The hub of a folding six-rotor drone is two 2 mm laminate plates. This part holds them apart and also stops the folding arms.

- Plates 34 mm apart, face to face, with a 3.2 mm hole in each on the part's axis. The holes can be placed to suit its width.
- The folding arms' root blocks are 33.9 mm high and must slide between the plates, so the spacing matters.
- Four of the parts stop an open arm, whose block bears along their height with up to 190 N.
- The other four stop a folded arm, whose 25 mm round tube crosses them at mid-height with up to 133 N.
- Either plate must come off without the other.
- Outdoor use, dry. 800 a year.

The part is a spacer first, so its length is the plate gap, 34 mm. The blocks have only 0.1 mm of play, so both end faces have to be square and true to length. That suits turning from 6061 bar, with anodising against the weather.

Each end has its own M3 thread, 8 mm deep, so either plate can be unscrewed alone. The tap drills go 10 mm deep, which leaves 14 mm of solid bar in the middle, where the folded tube hits.

The diameter is 6 mm. That leaves 1.5 mm of wall round the thread. The tube's 133 N at mid-span gives 133 × 34 / 4 = 1,130 N mm, or 53 MPa, about a fifth of the alloy's yield. One plain round shape serves both kinds of stop, whatever the angle of contact. The ends have 0.3 mm chamfers.

The part in FreeCAD (millimetres):

```python
"""Hub post."""

import FreeCAD as App
import Part
from FreeCAD import Vector

PITCH = {2: 0.4, 2.5: 0.45, 3: 0.5, 4: 0.7}
LEAD_IN = 0.3
HUB_GAP = 34
POST_D, POST_THREAD = 6, (3, 8)
Z = Vector(0, 0, 1)


def bore(shape, point, way, diameter, depth):
    """A flat-bottomed hole, from point into the shape along way."""
    return shape.cut(Part.makeCylinder(diameter / 2, depth, point, way))


def tapped(shape, point, way, size, depth):
    """A blind thread, with the tap drill four pitches deeper."""
    shape = bore(shape, point, way, size, depth)
    return bore(shape, point, way, size - PITCH[size], depth + 4 * PITCH[size])


def post(diameter, length, size, depth):
    part = Part.makeCylinder(diameter / 2, length)
    rims = [e for e in part.Edges if isinstance(e.Curve, Part.Circle)]
    part = part.makeChamfer(LEAD_IN, rims)
    part = tapped(part, Vector(0, 0, length), -Z, size, depth)
    part = tapped(part, Vector(0, 0, 0), Z, size, depth)
    return part


result = post(POST_D, HUB_GAP, *POST_THREAD)
Part.show(result)
```
